- Collects the litter that a floor robot's rear roller throws backward; at least 1 L. 300 a year.
- Datum: the floor below the rear roller's axis, in the robot's middle; x to the rear, y to the right, z up.
- Roller: 150 across, 800 long. The deck's rear edge turns the litter down at about x 104, z 142.
- Two hangers, at y 406 to 416 on each side, each with a window from x 89 to 132 and z 46 to 151.
- The bin is drawn out to the left, through both windows. A hand knob holds it, screwed into an M8 thread in the left hanger's outer face at x 111, z 165.
- The left skirt ends at z 190. All heights are with the deck down; it lifts by 80 mm, and takes the hangers and the bin with it, but not the skirt.
- Water comes in with the litter and must run out ahead of the squeegee.
- Load: 2 kg of wet litter; grit and detergent.

The windows limit the section to 43 × 105 mm, so the volume has to come from the length. The bin is a trough 41 mm wide and 835 long, folded from 1.5 mm stainless 304, which needs no paint inside.

The front lip stands 49 mm above the trough's underside, low enough for litter to fly over, and the rear wall 104 mm, to catch it. Up to the lip it holds 38 × 47.5 × 832 mm = 1.5 L.

The right end is only as high as the lip, so it passes both windows. The left end rises to 179 mm above the floor: it stops against the hanger, takes the knob in a 9 mm hole, and still clears the skirt by 11 mm while the deck is down.

Once the knob is out, the left end lies flat on the hanger, which is just as high, and no finger gets behind its edges. So the bin is drawn out by a 22 mm finger hole in that end, deburred, at x 111, z 110. The hanger's window leaves room for the finger behind it, and the hole begins 4 mm above the height of the lip, so it costs no volume.

Nineteen 4 mm holes along the floor drain it. The folded corners stay open by a few millimetres, which also lets water out.

CAD program (build123d, mm):

```python
"""Bin. It slides out to the left, under the skirt, once its knob is out.

The origin lies 77 mm ahead of the rear roller's axis: x is 77 more here than in the brief, y and z are the same."""

from build123d import *

def steps(a, b, n):
    return [a + (b - a) * k / n for k in range(n + 1)]


def grid(xs, ys):
    return [(x, y) for x in xs for y in ys]


PLATE = 10  # thickness of the hangers
DECK_Y = 406
BIN_X, BIN_Y, BIN_Z, BIN_KNOB = (167, 208), DECK_Y + PLATE + 1.5, (46, 95, 150), (188, 165)  # floor, lip and back; 1.5 litres to the lip
BIN_GRIP_D, BIN_GRIP = 22, (188, 110)  # finger hole, above the lip and in front of the hanger's window
CUT = Mode.SUBTRACT
UP = (Align.CENTER, Align.CENTER, Align.MIN)
CLEAR = {3: 3.4, 4: 4.5, 5: 5.5, 6: 6.6, 8: 9, 10: 11}  # clearance holes


def holes(d, at, z0, z1, plane=Plane.XY):
    with Locations(*[plane.location * Pos(x, y, z0) for x, y in at]):
        Cylinder(d / 2, z1 - z0, align=UP, mode=CUT)


def outline(points, r=0):
    """A polygon with rounded corners."""
    with BuildSketch() as shape:
        with BuildLine():
            Polyline(*points, close=True)
        make_face()
        if r:
            fillet(shape.vertices(), r)
    return shape.sketch


def prism(shape, z0, z1, mode=Mode.ADD, plane=Plane.XY):
    extrude(plane.offset(z0) * shape, z1 - z0, dir=plane.z_dir, mode=mode)


def bent(points, t):
    """The section of a sheet t thick that follows points on its left; inside radius 1.5 t."""
    line = [Vector(*p) for p in points]
    ways = [(b - a).normalized() for a, b in zip(line, line[1:])]
    pairs = list(zip([ways[0], *ways], [*ways, ways[-1]]))
    far = [p + Vector(-(a + b).Y, (a + b).X) * (t / (1 + a.dot(b))) for p, (a, b) in zip(line, pairs)]
    with BuildSketch() as section:
        add(outline(line + far[::-1]))
        for near, other, (a, b) in list(zip(line, far, pairs))[1:-1]:
            outer, inner = (near, other) if a.cross(b).Z > 0 else (other, near)
            for corner, r in ((inner, 1.5 * t), (outer, 2.5 * t)):
                fillet(section.vertices().sort_by_distance(corner)[0], r)
    return section.sketch


SIDE_VIEW = Plane(origin=(0, 0, 0), x_dir=(1, 0, 0), z_dir=(0, -1, 0))  # x and z as drawn, depth toward -y
END_VIEW = Plane.YZ

(front, rear), (floor, lip, back) = BIN_X, BIN_Z
with BuildPart() as tray:
    prism(bent([(front, lip), (front, floor), (rear, floor), (rear, back)], 1.5), 7 - BIN_Y, BIN_Y - 7, plane=SIDE_VIEW)
    prism(bent([(-BIN_Y, BIN_KNOB[1] + 14), (-BIN_Y, floor), (BIN_Y, floor), (BIN_Y, lip)], 1.5), front + 5, rear - 5, plane=END_VIEW)
    holes(CLEAR[8], [BIN_KNOB], 0, BIN_Y, SIDE_VIEW)
    holes(BIN_GRIP_D, [BIN_GRIP], 0, BIN_Y, SIDE_VIEW)  # to draw it out; deburred
    holes(4, grid([BIN_KNOB[0]], steps(-360, 360, 18)), floor, floor + 2)  # it drains ahead of the squeegee

result = tray.part
```
